A vertical servo motor turns a robot's turret through one spur pair and a reducer, and this is the pinion on its shaft. Measure from the motor's mounting face. The shaft is 35 mm thick with a 10 mm key, which stands 3 mm out of it from 11 to 60 mm; its shoulder stands at 8 mm and its end at 79 mm, with an M8 thread 20 mm deep in it. The mating gear has 88 teeth of module 3, lies 160.5 mm off the shaft's axis and spans 114 to 142 mm. Motor and pinion are lowered together through a 66 mm opening. The motor gives 28.4 N m, with peaks of 71 N m, and turns at up to 3,435 rpm in either direction. The teeth run in grease. Yearly need: 1,500.

Centre distance and module leave 2 × 160.5 / 3 − 88 = 19 teeth. Their 63 mm tip circle passes the opening.

The gear lies well beyond the shaft's end, so the pinion becomes a long sleeve with its teeth at the far end, 112 to 142 mm from the motor. They cover the gear's whole width. The 49 mm neck is just under the 49.5 mm root circle, which lets the hob run out. Case-hardened 16MnCr5 gives hard flanks on a tough core.

The key presses the keyway with 71,000 / 17.5 / (49 × 3) = 28 MPa. The keyway ends in a 43 mm relief groove, so it can be cut in a blind bore. An M8 × 70 screw, sunk in the pinion's end, pulls the sleeve against the motor's shoulder. The bore is 3 mm deeper than the shaft, so it seats there and not on the end.

The part in CadQuery (millimetres):

```python
"""S pinion. Z = 0 is its end on the motor's shoulder, 8 mm from the motor's mounting face; Z runs away from the motor."""

import math
import cadquery as cq

BACKLASH = 0.08
shaft = 35
key = (10, 20.8)  # width, and the keyway's reach from the axis (DIN 6885)
module, teeth, start, end = 3, 19, 104, 134
tip = module * (teeth + 2)
edge = 0.2


def tooth_angle(module, teeth, radius):
    """Half the angle of a 20 degree involute tooth at a radius."""
    pitch, pressure = module * teeth / 2, math.radians(20)
    roll = math.acos(min(pitch * math.cos(pressure) / radius, 1))
    return (math.pi * module / 2 - BACKLASH) / (2 * pitch) + math.tan(pressure) - pressure - math.tan(roll) + roll


def gap(r):
    return math.pi / teeth - tooth_angle(module, teeth, r)


def polar(r, a):
    return cq.Vector(r * math.cos(a), r * math.sin(a), 0)


# The half section, with its edges broken: up the outside, then down the bore
blank = (
    cq.Workplane("XZ")
    .polyline([
        (24.5 - edge, 0), (24.5, edge), (24.5, start),
        (tip / 2 - edge, start), (tip / 2, start + edge), (tip / 2, end - edge), (tip / 2 - edge, end),
        (7.5 + edge, end), (7.5, end - edge), (7.5, 124),
        (4.5 + edge, 124), (4.5, 124 - edge), (4.5, 74 + edge), (4.5 + edge, 74),
        (shaft / 2, 74), (shaft / 2, edge), (shaft / 2 + edge, 0),
    ])
    .close()
    .revolve(360, (0, 0, 0), (0, 1, 0))
)

# a groove in the bore for the keyway to run out into
relief = cq.Workplane("XY").workplane(offset=56).circle(43 / 2).extrude(62 - 56)

# The gaps of a spur gear, with a tooth on +X
pitch = module * teeth / 2
root, over = pitch - 1.25 * module, tip / 2 + 0.3
form = max(pitch * math.cos(math.radians(20)), pitch - 0.85 * module)
foot = gap(form) - 0.47 * module / root
edges = [
    cq.Edge.makeLine(polar(root, -foot), polar(root, foot)),
    cq.Edge.makeThreePointArc(polar(over, -gap(over)), polar(over, 0), polar(over, gap(over))),
]
for s in (1, -1):
    radii = [form + (over - form) * (k / 4) ** 1.5 for k in range(5)]
    edges.append(cq.Edge.makeSpline([polar(r, s * gap(r)) for r in radii]))
    edges.append(cq.Edge.makeTangentArc(polar(root, s * foot), cq.Vector(0, s, 0), polar(form, s * gap(form))))
outline = cq.Wire.assembleEdges(edges)
gaps = (
    cq.Workplane("XY", origin=(0, 0, start))
    .polarArray(0, 180 / teeth, 360, teeth)
    .eachpoint(lambda place: outline.moved(place), True)
    .extrude(end - start)
)

wide, reach = key
keyway = cq.Workplane("XY").box(reach, wide, 60, centered=(False, True, False))

result = blank.cut(relief).cut(gaps).cut(keyway)
```
